Between the shoulder and elbow of a 5 kg robot arm, two end fittings have to be joined in line. Their shoulders are 86 mm across and face each other 215.4 mm apart; from each shoulder a plug 80.88 mm across reaches 20 mm inward, meant for adhesive. Power and signal wires run through the middle. A hard brake stop loads the member with 268 N m, as bending or as twist. It's an outside surface that people touch, in a workshop with coolant splashes. The yearly number is 4,000.

Bending and twist in any direction, with wires inside, call for a round tube. I take drawn 6061-T6, turned to 86 mm outside so that it runs flush into both fittings. 6061 resists corrosion well in air, but water-mixed coolant is mostly alkaline and stains it, and bare aluminium rubs off grey on hands. So the outside is clear anodised, 10 to 15 µm thick, with the glue seats masked to keep them bare for the adhesive.

The bore is 80 mm, a 3 mm wall. At each end it opens to 81 mm for 21 mm. That leaves a 0.06 mm glue gap round the plug and 1 mm of depth beyond it, so the shoulders set the length, not the plug. A short cone leads back to the bore, and a chamfer at the mouth keeps the adhesive from being scraped off.

The weakest section is 86 over 81 mm: 268,000 / 13,300 mm³ = 20 MPa. The glue sees 268,000 / (π × 40.5² × 20) = 2.6 MPa in bending, low for a structural adhesive.

The part in CadQuery (millimetres):

```python
"""Upper arm tube."""

import cadquery as cq

UPPER_ARM = 425
BREAK = 0.5  # lead-in chamfers
PORT = 65.8  # the port's shoulder
NECK = 6  # from the plane where two flanges meet to each shoulder
UPPER_TUBE_R = 43
UPPER_TUBE_BORE = 40
FLARE_END = 33
LAP = 20
LAP_STEP = 0.5
UPPER_TUBE_L = UPPER_ARM - 2 * (PORT + NECK + FLARE_END)


def tube_profile(r, bore, length):
    seat = [(bore + LAP_STEP + BREAK, 0), (bore + LAP_STEP, BREAK), (bore + LAP_STEP, LAP + 1), (bore, LAP + 2)]
    return [(r, 0), (r, length)], seat + [(at, length - z) for at, z in seat[::-1]]


outside, inside = tube_profile(UPPER_TUBE_R, UPPER_TUBE_BORE, UPPER_TUBE_L)

result = (
    cq.Workplane("XZ")
    .polyline(outside + inside[::-1])
    .close()
    .revolve(360, (0, 0, 0), (0, 1, 0))
)
```
